This wall closes the rod end of a spring balancer and holds up its springs. The balancer's shell is a steel tube, 212 outside and 200 inside; take its end face as datum. Two nested springs, 188 and 140 mm outside, rest 14 mm inside that face and push with up to 14 kN. If the arm overruns, a ring buffer 100 mm across adds 16 kN on the same surface. A replaceable guide ring for the rod sits in the middle: its body is 74.95 mm across, 24 long overall and level with the springs' seat inside, with a flange 81 × 8 at the outer end. A retaining ring with four 6.6 mm holes on a 98 mm circle keeps it in from outside. The unit works in dust and oil mist. Yearly need: 2,000.

Thirty kilonewtons have to reach the shell, and the wall never comes off in service, so it is welded on. That suggests S355, turned and drilled.

The disc is 24 thick, as long as the guide ring. A spigot of 199.6 enters the shell by 14 and centres the wall; a 212 flange, 10 thick, covers the tube's end. The 1.5 chamfer where flange and tube meet gives the weld a groove. Springs and buffer press, on average, less than 60 mm inside the rim. Their moment, below 30,000 × 60 / 2π = 290 N m, bends a ring 62 wide and 24 thick to about 50 MPa on average, and to some 80 at its bore.

The guide ring drops into a 75 bore with an 82 × 8 recess, and can be changed from outside. Four M6 threads, 12 deep, take the retaining ring's screws. They are blind, so no dirt gets in through them.

The model, in CadQuery:

```python
"""Balancer end wall. z = 0 is the balancer's upper pivot: the shell's end face lies at z = -708, and the shell's inside toward +z."""

import cadquery as cq

PITCH = {6: 1}

BALANCER_D = 212
BALANCER_END = -718
END_WALL = 24

SHELL_BORE = 200
GUIDE_SEAT = 75
FLANGE = 10
EDGE = 1.5
CLAMP_RING_BOLTS = (98, 4, 45)  # circle, count, start angle
GUIDE_FLANGE = 8
BOLT_D, BOLT_DEPTH = 6, 12

# the turned piece, with its outer corners broken
piece = (
    cq.Workplane("XY", origin=(0, 0, BALANCER_END))
    .circle(BALANCER_D / 2)
    .extrude(FLANGE)
    .edges("%CIRCLE")
    .chamfer(EDGE)
    .faces(">Z")
    .workplane()
    .circle((SHELL_BORE - 0.4) / 2)
    .extrude(END_WALL - FLANGE)
    .faces(">Z")
    .workplane()
    .hole(GUIDE_SEAT)
    .faces(">Z")
    .edges()
    .chamfer(EDGE)
)

# the guide flange's seat
piece = piece.faces("<Z").workplane().circle(82 / 2).cutBlind(-GUIDE_FLANGE)

# tapped holes for the clamp ring: the thread, and the pilot that runs on below it
circle, count, start = CLAMP_RING_BOLTS
pitch = PITCH[BOLT_D]
result = (
    piece.faces("<Z")
    .workplane()
    .polarArray(circle / 2, start, 360, count)
    .circle(BOLT_D / 2)
    .cutBlind(-BOLT_DEPTH)
    .faces("<Z")
    .workplane()
    .polarArray(circle / 2, start, 360, count)
    .circle((BOLT_D - pitch) / 2)
    .cutBlind(-(BOLT_DEPTH + 3 * pitch))
)
```
